A small robot's wheel gearbox is assembled in this inner half and then closed by an outer half at z = 0, z pointing out to the wheel. With the wheel axis at x/y 0/0 and x toward the motor, the outer half offers pilots for 2.6 mm tapping screws at −10.7/−10.7, 18/10.7 and 48/−10.7 and 2.05 mm locating holes at −11.5/11.5 and 58/−11.5. The shaft's inner bush (8 mm body, 6 mm long under its flange) seats at z −3.6; 2 mm gear pins at 27.8/−6.2 and 15.2/−4.9 reach down to z −6.8 and −5.8, under gears that begin at z −1.5 and 2.2. The motor's can, 20.1 mm and 15.1 mm over its flats, lies along x from 37 to 62 at y 4.1, and its pressed-on worm ends at x 23.7 and must not walk off. The motor's 6.1 mm bearing bosses stand out 1.6 mm in front and 1.5 mm behind; its terminals, 6.6 mm to either side of its axis, stand out 3 mm behind and must stay free for their wires. The box works greased, indoors, under tooth forces up to 29 N; 100,000 a year.

Since the gears are stacked in this half, I make it a shallow ABS tray, moulded along z and 7.6 mm deep inside. That is half the motor's 15.1 mm plus 0.05 mm, so the can's flat lies on the floor and cannot turn.

The pins stand in long seats, 5 mm and nearly 8 mm, which keep them upright while the other half is lowered on. The bosses round them end 0.2 mm short of the gears. Straight crush ribs hold the bush in its drafted bore.

A 3 mm post stands 0.5 mm beyond the worm's free end. If the press fit creeps, the worm meets the post while it is still on its shaft.

Two moulded dowels, 2.6 mm high with chamfered tips, line up both bearings before the screws pull the halves together.

The part in CadQuery (millimetres):

```python
"""Gear cover."""

from math import cos, radians, sin, tan
import cadquery as cq

DRAFT, LEAD_IN = 0.6, 0.3  # of bosses, ribs and inner walls; chamfer of seats
CLEAR = 2.9
BOSS = 5.4
DOWEL_D = 1.9
DOWEL_H = 2.6
CASE_FROM, CASE_TO, CASE_W, CASE_WALL = -16.8, 63.8, 33.6, 1.7
CASE_DEPTH = 10.7
COVER_DEPTH = 7.6
COVER_H = 9.6
NOSE_D = 11.6
CASE_SCREWS = [(-10.7, -10.7), (18, 10.7), (48, -10.7)]
CASE_DOWELS = [(-11.5, 11.5), (58, -11.5)]
DOWEL_POST = 4.2
FINE, COARSE = 0.6, 0.8  # modules
WORM_TEETH, PINION_TEETH, MIDDLE_TEETH, OUTPUT_TEETH = 24, 12, 30, 28
END_PLAY = 0.2
MIDDLE_ANGLE, FIRST_ANGLE = -18, -5.5  # from the axle to the middle gear, and on to the worm gear
WORM_GEAR_W = 3
MIDDLE_Z = 2.2
WORM_D = 6
WORM_L = 9.5
WORM_HUB = 1.8
WORM_Z = 2
WORM_GAP = 0.05
PIN_D = 2
PIN_L = 18
FIRST_PIN_TOP = 11.2
MIDDLE_PIN_TOP = 12.2
BUSH_D = 8
BUSH_L = 8
BUSH_FLANGE_T = 2
GRIP, CRUSH_RIBS, CRUSH_R = 0.1, 8, 0.8  # interference on knurls and ribs
MOTOR_X = 37
MOTOR_D = 20.1
MOTOR_L = 25
MOTOR_BOSS = 6.1
MOTOR_WINDOW = (17, 3.2)  # for its rear bearing and terminals
INNER_BUSH_Z = BUSH_L - BUSH_FLANGE_T - COVER_H


def polar(start, distance, angle):
    """The point at a distance and angle from start."""
    return (start[0] + distance * cos(radians(angle)), start[1] + distance * sin(radians(angle)))


MIDDLE_AT = polar((0, 0), COARSE * (PINION_TEETH + OUTPUT_TEETH) / 2, MIDDLE_ANGLE)
FIRST_AT = polar(MIDDLE_AT, FINE * (PINION_TEETH + MIDDLE_TEETH) / 2, FIRST_ANGLE)
MOTOR_Y = FIRST_AT[1] + (FINE * WORM_TEETH + WORM_D) / 2 + WORM_GAP
GEAR_PINS = [(FIRST_AT, FIRST_PIN_TOP), (MIDDLE_AT, MIDDLE_PIN_TOP)]


def taper(at, d, tip, root):
    """A drafted boss or core pin along Z: d across at its tip, and wider toward its root."""
    length = abs(root - tip)
    return cq.Solid.makeCone(d / 2, d / 2 + length * tan(radians(DRAFT)), length, cq.Vector(at[0], at[1], tip), cq.Vector(0, 0, root - tip))


def lead_in(at, d, mouth, end):
    """The chamfer at the mouth of a bore along Z."""
    return cq.Solid.makeCone(d / 2 + LEAD_IN, d / 2 - LEAD_IN, 2 * LEAD_IN, cq.Vector(at[0], at[1], mouth), cq.Vector(0, 0, end - mouth))


def dowel(at, tip, root):
    """A moulded locating pin along +Z, with a chamfered tip."""
    return (
        cq.Workplane("XZ", origin=(at[0], at[1], 0))
        .polyline([
            (0, root),
            (DOWEL_D / 2 + (tip - root - 0.6) * tan(radians(DRAFT)), root),
            (DOWEL_D / 2, tip - 0.6),
            (DOWEL_D / 2 - LEAD_IN, tip),
            (0, tip),
        ])
        .close()
        .revolve(360, (0, 0, 0), (0, 1, 0))
    )


def ribbed(d, end, mouth):
    """A seat along Z for a bush d across: clear and drafted all round, but for the straight crush ribs that grip it."""
    ribs = (
        cq.Workplane("XY", origin=(0, 0, min(end, mouth)))
        .polarArray((d - GRIP) / 2 + CRUSH_R, 180 / CRUSH_RIBS, 360, CRUSH_RIBS)
        .circle(CRUSH_R)
        .extrude(abs(mouth - end))
    )
    return cq.Workplane(obj=taper((0, 0), d + 0.2, end, mouth)).cut(ribs)


def outline(w, h, r):
    """A rectangle, with round corners if r is given."""
    sketch = cq.Sketch().rect(w, h)
    return sketch.vertices().fillet(r).reset() if r else sketch


def block(at, w, h, r, tip, root, draft=DRAFT):
    """A drafted block along Z with round corners: w by h at its tip, and wider toward its root."""
    grow = abs(root - tip) * tan(radians(draft))
    at_tip = outline(w, h, r)
    at_root = outline(w + 2 * grow, h + 2 * grow, r + grow if r else 0)
    return (
        cq.Workplane("XY", origin=(at[0], at[1], tip))
        .placeSketch(at_tip, at_root.moved(cq.Location(cq.Vector(0, 0, root - tip))))
        .loft(ruled=True)
    )


def case_block(inset, tip, root, edge):
    """The gearbox's outline, inset at the split and drafted toward tip, whose edge is rounded."""
    less = inset + abs(tip - root) * tan(radians(DRAFT))
    body = block(((CASE_FROM + CASE_TO) / 2, 0), CASE_TO - CASE_FROM - 2 * less, CASE_W - 2 * less, 4 - less, tip, root)
    return body.edges("<Z").fillet(edge)


def case_half(depth, height):
    """A tray with screw bosses and the motor's cradle. It lies toward depth from the split."""
    front = MOTOR_X - 0.1
    ribs = block((front - 0.7, MOTOR_Y + 3.3), 1.2, 16.6, 0, 0, depth)
    for x in (4, 17):
        ribs = ribs.union(block((MOTOR_X + x, MOTOR_Y - 0.3), 1.2, MOTOR_D + 3, 0, 0, depth))
    motor = cq.Workplane("YZ", origin=(MOTOR_X, MOTOR_Y, 0)).circle(MOTOR_D / 2 + 0.05).extrude(MOTOR_L)
    motor_boss = cq.Workplane("YZ", origin=(front, MOTOR_Y, 0)).circle(MOTOR_BOSS / 2 + 0.05).extrude(2, both=True)
    ribs = ribs.cut(motor).cut(motor_boss)

    half = case_block(0, height, 0, 1.2).cut(case_block(CASE_WALL, depth, 0, 0.6)).union(ribs)
    for at in CASE_SCREWS:
        half = half.union(taper(at, BOSS, 0, depth))
    for at in CASE_DOWELS:
        half = half.union(taper(at, DOWEL_POST, 0, depth))
    window = block((CASE_TO, MOTOR_Y), 2 * CASE_WALL + 1, MOTOR_WINDOW[0], 0, MOTOR_WINDOW[1] * depth / abs(depth), 0, draft=3)
    return half.cut(window)


cover = (
    case_half(-COVER_DEPTH, -COVER_H)
    .union(taper(FIRST_AT, 5, -WORM_GEAR_W / 2 - END_PLAY, -COVER_DEPTH))
    .union(taper(MIDDLE_AT, 5, MIDDLE_Z - END_PLAY, -COVER_DEPTH))
    .union(taper((MOTOR_X - WORM_Z - WORM_HUB - WORM_L - 2, MOTOR_Y), 3, 0, -COVER_DEPTH))  # the worm's stop
    .union(taper((0, 0), NOSE_D, INNER_BUSH_Z, -COVER_DEPTH))
)
for at in CASE_DOWELS:
    cover = cover.union(dowel(at, DOWEL_H, 0))
cover = cover.cut(ribbed(BUSH_D, -COVER_H, INNER_BUSH_Z)).cut(lead_in((0, 0), BUSH_D, INNER_BUSH_Z, -COVER_H))
for at, top in GEAR_PINS:
    cover = cover.cut(taper(at, PIN_D + 0.02, top - PIN_L, CASE_DEPTH))
for at, z in ((FIRST_AT, -WORM_GEAR_W / 2), (MIDDLE_AT, MIDDLE_Z)):
    cover = cover.cut(lead_in(at, PIN_D + 0.2, z - END_PLAY, -COVER_H))
for at in CASE_SCREWS:
    cover = cover.cut(taper(at, CLEAR - 0.1, -COVER_H, 0))

result = cover
```
